Four motor leads, two of 4.5 mm and two of 3.5 mm, pass along the roll axis of a robot's forearm, through a reducer whose hollow shaft spins at up to 5,000 rpm. Something must keep them off that shaft. It turns with the forearm, ±175° against the leads' far end. Plugs of up to 9 × 4 and 8.4 × 6 mm, each with the two corners of one long side chamfered by 1, are drawn through one by one beside leads already in place. From the front face of the forearm's web, going back: the web is 7 thick with a 14 mm bore, the reducer's 14 mm bore follows to 58, a pulley's 15 mm bore to 74, and a motor plate ends at 80. The web has two M3 threads on a 20.5 circle; other screw heads leave a circle of 28.5 free. Make 300 a year.

The room between plugs and spinning bore is thin. I give the leads a 12 mm bore, which the four fill to 45 %, and the tube 13.4 outside. That leaves a 0.7 mm wall and 0.3 mm of air along the reducer, but for a short taper at its front. An 8.4 × 6 plug leaves 5 mm beside it in the bore, room for one or two leads but not for three, so a 9 × 4 plug must be drawn through last.

With so little air the tube must stay straight over 80 mm. Acetal would slide well but is over twenty times less stiff, so I turn the sleeve from 6061 aluminium and coat it with dark grey PTFE paint for the leads to slide on.

The first 7 mm are 13.93 across and fit the web's bore, which centres the tube. A collar 27 mm wide and 2 thick lies on the web inside the ring of screw heads and takes the two M3 screws. The tube reaches back 80 mm, to the far face of the motor plate, so no lead can touch the shaft or pulley.

CAD program (build123d, mm):

```python
"""Roll sleeve."""

import math
from collections import namedtuple
from build123d import *

Cut = namedtuple("Cut", "kind d up top depth at", defaults=([(0, 0)],))
ORIGIN = [(0, 0)]
PITCH = {1.4: 0.3, 2: 0.4, 2.5: 0.45, 3: 0.5, 4: 0.7, 5: 0.8, 6: 1, 8: 1.25, 10: 1.5, 12: 1, 18: 1, 40: 1.5}  # fine from M12 on
LEAD_IN, COUNTERSINK = 0.5, 1.15  # the countersink takes ISO 10642 M2


def polar(radius, angle, centre=(0, 0)):
    return (centre[0] + radius * math.cos(math.radians(angle)), centre[1] + radius * math.sin(math.radians(angle)))


def bolt_circle(pcd, count, centre=(0, 0), start=0):
    return [polar(pcd / 2, start + 360 * k / count, centre) for k in range(count)]


COLLAR_T = 2
ROLL_SLEEVE_SCREWS = bolt_circle(20.5, 2, start=90)
ROLL_BORE = 12
ROLL_SLEEVE = ([(13.4, -80), (13.4, -9), (13.93, -7), (13.93, 0), (27, 0), (27, COLLAR_T)], [(ROLL_BORE, -80), (ROLL_BORE, COLLAR_T)])  # through reducer, pulley and motor plate
ROLL_SLEEVE_CUTS = [Cut("drill", 3.4, "+Z", COLLAR_T, COLLAR_T, ROLL_SLEEVE_SCREWS)]
WAYS = {"+X": (1, 0, 0), "-X": (-1, 0, 0), "+Y": (0, 1, 0), "-Y": (0, -1, 0), "+Z": (0, 0, 1), "-Z": (0, 0, -1)}
LESS = Mode.SUBTRACT


def spot(axis, level, at=(0, 0)):
    return {"X": (level, *at), "Y": (at[0], level, at[1]), "Z": (*at, level)}[axis[-1]]


def facing(up, level, at=(0, 0), turn=0):
    """A place whose z points toward `up`, and whose x lies `turn` degrees round from the first axis across."""
    return Plane(spot(up, level, at), spot(up, 0, polar(1, turn)), WAYS[up]).location


def cylinder(axis, d, start, end, at=(0, 0), end_d=None):
    plane = Plane(facing(("+" if end > start else "-") + axis[-1], start, at, 17))
    return Solid.make_cone(d / 2, end_d / 2, abs(end - start), plane) if end_d else Solid.make_cylinder(d / 2, abs(end - start), plane)


def boss(axis, d, start, end, at=ORIGIN, end_d=None, mode=Mode.ADD):
    add([cylinder(axis, d, start, end, p, end_d) for p in at], mode=mode)


def bore(axis, d, start, end, at=ORIGIN, end_d=None):
    boss(axis, d, start, end, at, end_d, LESS)


def tap_drill(d):
    return round(d - PITCH[d] + 0.001, 2 if d < 3 else 1)


def machine(cuts):
    for cut in cuts:
        down = -1 if cut.up[0] == "+" else 1
        bore(cut.up, cut.d, cut.top, cut.top + down * cut.depth, cut.at)
        if cut.kind == "tap":
            bore(cut.up, tap_drill(cut.d), cut.top, cut.top + down * (cut.depth + 3 * PITCH[cut.d]), cut.at)
        if cone := {"seat": LEAD_IN, "countersink": COUNTERSINK}.get(cut.kind):
            bore(cut.up, cut.d + 2 * cone, cut.top, cut.top + down * cone, cut.at, cut.d)


def chamfered(profile, size=0.4):
    """The outside and the inside of a turned piece, (diameter, z) from its lower end up, with a lead-in on each square outer corner."""
    outside, inside = profile
    loop = [(d / 2, z) for d, z in outside + inside[::-1]]
    chains = ([], [])
    for k, here in enumerate(loop):
        before, after = loop[k - 1], loop[(k + 1) % len(loop)]
        a, b = math.dist(before, here), math.dist(here, after)
        square = ((here[0] - before[0]) * (after[1] - here[1]) - (here[1] - before[1]) * (after[0] - here[0])) > 0.99 * a * b
        c = min(size, round(min(a, b) / 3, 1))
        points = [tuple(h + (o - h) * c / run for h, o in zip(here, other)) for other, run in ((before, a), (after, b))] if square and here[0] > 1 else [here]
        chains[k >= len(outside)].extend((round(2 * r, 3), round(z, 3)) for r, z in points)
    return chains[0], chains[1][::-1]


def turn(profile):
    outside, inside = chamfered(profile)
    revolve(Face(Wire.make_polygon([(d / 2, 0, z) for d, z in outside + inside[::-1]])), Axis.Z)


profile = ROLL_SLEEVE
cuts = ROLL_SLEEVE_CUTS

with BuildPart() as piece:
    turn(profile)
    machine(cuts)

result = piece.part
```
